The ball at the top of a platform's leg hangs on this part, between two supports. Datum: the outer face of the first support; distances run along the axis.

- The supports reach from 0 to 20 mm and from 80 to 100 mm. Each holds a collar with a 16 mm bore. The collar's 4 mm flange lies on the support's outer face and has a 13 mm hole.
- The ball's centre is at 39 mm. Spacers with a 16.1 mm bore fill the space on both sides of it.
- A dome nut M12, threaded 14.4 mm deep, sits on each flange and gets 20 N m. The nuts must clamp collars, spacers and ball together, not this part.
- The leg pushes and pulls across the axis with up to 3,250 N, reversing at every move.
- It is pushed in from one side with the deck hanging above.
- Indoors; 720 a year.

Bending decides the material. Between the supports' middles, 80 mm apart, the ball sits 29 mm from one and 51 mm from the other: 3,250 × 29 × 51 / 80 = 60 N m. On a 15.95 mm pin that is 60,000 / 398 = 151 MPa, reversing. Mild steel would leave little for fatigue, so I take 42CrMo4, turned and blackened.

The body is 15.95 mm, which slides into the collars' 16 mm bores by hand. It cannot pass their 13 mm holes, so the far collar goes in first, then the pin, then the collar on the side it came from. It is 99 mm long, 1 mm less than the distance between the collars' flanges. The nuts therefore draw the collars on to the spacers and ball before the body can touch a flange.

Each end carries an M12 stud 17 mm long. After the 0.5 mm gap and the 4 mm flange, 12.5 mm remain for the nut, so the stud does not bottom in its 14.4 mm thread. A 3 mm relief at the root gives the thread a clean run-out inside the flange. Both ends are alike, so the pin goes in either way round.

CAD program (build123d, mm):

```python
"""Eye pin, along z. Its origin is its middle, 50 mm from the brief's datum; PAD_Y and SUPPORT_Y count from the machine's centre."""

import math
from build123d import *

SUPPORT_L = 20
PAD_Y = 419
SUPPORT_Y = (PAD_Y - SUPPORT_L / 2, 329)
EYE_PIN_D, EYE_PIN_STUD, EYE_PIN_THREAD, EYE_PIN_RELIEF = 15.95, 17, 12, 3
EYE_PIN_LENGTH = SUPPORT_Y[0] - SUPPORT_Y[1] + SUPPORT_L - 1  # short, so that the dome nuts clamp the ball


def rounded_path(corners, close):
    """Edges through corners (x, y) or (x, y, radius)."""
    points, ends, edges = [Vector(*c[:2]) for c in corners], [], []
    for i, (corner, p) in enumerate(zip(corners, points)):
        if len(corner) < 3 or not corner[2]:
            ends.append((p, None, p))
            continue
        u, v = (points[i - 1] - p).normalized(), (points[(i + 1) % len(points)] - p).normalized()
        half, r = math.radians(u.get_angle(v)) / 2, corner[2]
        ends.append((p + u * (r / math.tan(half)), p + (u + v).normalized() * (r / math.sin(half) - r), p + v * (r / math.tan(half))))
    for i, (a, middle, b) in enumerate(ends):
        if middle is not None:
            edges.append(Edge.make_three_point_arc(a, middle, b))
        following = ends[(i + 1) % len(ends)][0]
        if (close or i < len(ends) - 1) and (following - b).length > 1e-6:
            edges.append(Edge.make_line(b, following))
    return Wire(edges)


def outline(*corners):
    """Adds a polygon with rounded corners to the sketch."""
    add(Face(rounded_path(corners, True)))


def turned(*profile):
    """Revolves corners (radius, z) about z."""
    with BuildSketch(Plane.XZ) as half:
        outline(*profile)
    revolve(half.sketch, Axis.Z)


half, r, stud = EYE_PIN_LENGTH / 2, EYE_PIN_D / 2, EYE_PIN_THREAD / 2
end = [(0, half + EYE_PIN_STUD), (stud - 1.2, half + EYE_PIN_STUD), (stud, half + EYE_PIN_STUD - 1.2), (stud, half + EYE_PIN_RELIEF), (stud - 1.2, half + EYE_PIN_RELIEF), (stud - 1.2, half), (r - 0.6, half), (r, half - 0.6)]
with BuildPart() as pin:
    turned(*end, *((x, -z) for x, z in reversed(end)))

result = pin.part
```
